Two of these carry the lower half of a felling head, one at each side, so 300 are made a year. From the outer face of the upright's leg inward, the pin meets the 8 mm leg, then a bushed ear of the swinging frame, whose 20 mm long, 35 mm bronze bush starts 8.5 mm in, and last a 6 mm cheek from 32 to 38 mm. Beyond the cheek run hoses, which need the space. Each side takes about 22 kN, and the frame turns through 90 degrees. An 8 mm flag with a 28.2 mm hole lies on the leg and is bolted to it, to keep the pin from turning or leaving. Grease comes from an M6 nipple at the outer end.

Held on both sides of the ear, the pin hardly bends: 22 kN between supports 31 mm apart makes about 170 N m, or 40 MPa at 35 mm. The diameter is there for the bush, which works at 22,000 / (35 x 20) = 31 MPa. The steel is 42CrMo4, turned, hardened and ground to 34.95 mm.

The body is 39 mm long. That fills the leg and the cheek and puts only the 1 mm chamfer out among the hoses. On the outer end a 28 mm spigot, 12 mm high, goes through the flag and stands 4 mm proud for a weld round it.

The nipple screws into the spigot, and a 5 mm bore leads to a cross hole 19 mm in, close to the middle of the bush.

The part in build123d (millimetres):

```python
"""Tilt pin."""

from collections import namedtuple
from build123d import *

PIN_PLAY = 0.05  # f7 pins in H7 bores and bushes
END_FLOAT = 0.5
MID_PIN = 25
BIG_PIN = 35
KNIFE_PIN = 50
FLANGE = {MID_PIN: (31, 1.5), BIG_PIN: (43, 2), KNIFE_PIN: (60, 2.5)}  # diameter and thickness; it stops the bush in its seat and takes the end thrust
END_GAP = {d: t + END_FLOAT for d, (_, t) in FLANGE.items()}
PIN_CHAMFER = 1
NIPPLE_D = 6
NIPPLE_TAP = 8
GREASE_BORE = 5
GREASE_HOLE = 4
SPIGOT_D, SPIGOT_H = 28, 12
CHEEK_T, NEAR_IN, FAR_IN = 12, 97, 112
BAR_X = 71
LUG_T = 10
LUG_X = BAR_X - 1 - LUG_T
GUARD_T, GUARD_FRONT, GUARD_GAP = 8, -132, 112
GUARD_REAR = GUARD_FRONT - 2 * GUARD_T - GUARD_GAP
GUARD_HUB_L = 40
GUARD_HUB_X = GUARD_FRONT + 5
LEG_T = 8
LEG_OUT = 145
EAR_T = 20
EAR_OUT = LEG_OUT - LEG_T - END_GAP[BIG_PIN]
YOKE_T, YOKE_GAP = 6, 1.5
YOKE_OUT = EAR_OUT - EAR_T - YOKE_GAP
TIP_T = 12
TIP_IN = 41


def facing(origin, normal, toward):
    return Location(Plane(origin=origin, x_dir=toward, z_dir=normal))


UP, DOWN = (Align.CENTER, Align.CENTER, Align.MIN), (Align.CENTER, Align.CENTER, Align.MAX)
Pin = namedtuple("Pin", "d grip grease sunk", defaults=[None, 0])  # grease: depth of the cross hole that a nipple in its end feeds; sunk: of the nipple's recess
FLAG_PINS = {"near": Pin(BIG_PIN, NEAR_IN + CHEEK_T - GUARD_HUB_X + GUARD_HUB_L), "far": Pin(BIG_PIN, 2 * (FAR_IN + CHEEK_T), 40), "short": Pin(BIG_PIN, NEAR_IN + CHEEK_T - LUG_X, 25),
             "tilt": Pin(BIG_PIN, LEG_OUT - YOKE_OUT + YOKE_T + PIN_CHAMFER, 19), "hook": Pin(KNIFE_PIN, GUARD_FRONT - GUARD_REAR), "crane": Pin(BIG_PIN, 2 * (TIP_IN + TIP_T), 40)}


def grease_way(top, depth):
    with BuildPart(mode=Mode.PRIVATE) as way:
        with Locations((0, 0, top)):
            Cylinder(NIPPLE_D / 2, NIPPLE_TAP, align=DOWN)
            Cylinder(GREASE_BORE / 2, top + depth + 3, align=DOWN)
        with Locations(facing((0, 0, -depth), (1, 0, 0), (0, 0, 1))):
            Cylinder(GREASE_HOLE / 2, BIG_PIN, align=UP)
    return way.part


size = FLAG_PINS["tilt"]

with BuildPart() as pin:
    Cylinder((size.d - PIN_PLAY) / 2, size.grip, align=DOWN)
    Cylinder(SPIGOT_D / 2, SPIGOT_H, align=UP)
    chamfer(pin.edges().group_by(Axis.Z)[0] + pin.edges().group_by(Axis.Z)[-1], PIN_CHAMFER)
    if size.grease:
        add(grease_way(SPIGOT_H, size.grease), mode=Mode.SUBTRACT)

result = pin.part
```
